Background: in a telescoping leg, a 19.0 mm chromed tube slides inside a painted steel tube of 21.0 mm bore. The bore is squeezed by a few tenths near its top and near its foot. Something at the inner tube's lower end has to guide it, keep metal off metal and stop it from being pulled out.

- Datum is the inner tube's lower end. Its rim is rolled out there to 20 mm across and 0.6 mm high, after this part is on.
- The stop is a flat shoulder round a 19.4 mm hole. To give the right travel, contact must come 28 mm above the datum.
- It must slide by hand over 700 mm, with little rattle.
- The part stays on the inner tube for life.
- 400,000 a year, indoors.

There is 1 mm a side between the tubes, and the part needs running clearance within that. A PP sleeve with a 0.7 mm wall fits, and it slides on steel without lubrication.

Its bore is 18.8 mm, so it presses onto the tube with 0.2 mm of tightness. It is moulded at 20.2 mm outside and stretches to about 20.4 when fitted. That leaves 0.3 mm a side in the bore, enough to pass the squeezed parts, and it overlaps the stop's 19.4 mm hole by 0.5 mm a side.

The length of 27.4 mm reaches from the rolled rim to the stop. A small chamfer inside the upper end starts it on the tube. The mould splits along the axis, so the sliding face needs no draft. The gate enters a notch 0.6 mm deep in the lower end, so its stub touches neither the sliding face nor the stop.

CAD program (CadQuery, mm):

```python
"""Guide sleeve. Guides the upper upright in the lower one and stops it at full height.

Z = 0 is the sleeve's lower end, which sits on the rolled rim, 0.6 mm above the inner tube's lower end.
"""

import math

import cadquery as cq

RAIL_Z = 1450
STROKE = 700
UPPER_D = 19
BRIGHT_WALL = 0.6
LOWER_L, UPPER_L = 737, 810  # ends inside the fittings
TIGHT = 0.2
LEAD_IN = 0.4
SEAT_Z = 3
COLLAR_TOP = 4
PITCH = 3
NUT_H = 42
NUT_GAP = 2  # left under the tight nut
SLEEVE_D = 20.2
RECESS_W, RECESS_H, RECESS_ANGLE = 1.5, 0.6, 45  # in the sleeve's lower end, for the gate's vestige
TEE_DROP = 42
UPRIGHT_SEAT = 11
SHOULDER_Z = SEAT_Z + LOWER_L
NUT_Z = COLLAR_TOP + NUT_GAP
UPPER_Z = RAIL_Z - UPRIGHT_SEAT - UPPER_L
DOWN = RAIL_Z - TEE_DROP - (SHOULDER_Z + NUT_Z + NUT_H + PITCH)  # until the fitting on the inner tube's top meets the loosened clamp nut on the outer tube
UP = STROKE - DOWN
SLEEVE_Z = UPPER_Z + BRIGHT_WALL
SLEEVE_L = SHOULDER_Z - SLEEVE_Z - UP  # its upper end meets the stop at full height

sleeve = (
    cq.Workplane("XY")
    .circle(SLEEVE_D / 2)
    .circle((UPPER_D - TIGHT) / 2)
    .extrude(SLEEVE_L)
    .faces(">Z")
    .edges(cq.selectors.RadiusNthSelector(0))
    .chamfer(LEAD_IN / 2)
)

# gate recess
recess_top = RECESS_W - RECESS_H / math.tan(math.radians(RECESS_ANGLE))
recess = (
    cq.Workplane("YZ", origin=(0, SLEEVE_D / 2, 0))
    .polyline([(-RECESS_W, 0), (RECESS_W, 0), (recess_top, RECESS_H), (-recess_top, RECESS_H)])
    .close()
    .extrude(SLEEVE_D, both=True)
)

result = sleeve.cut(recess)
```
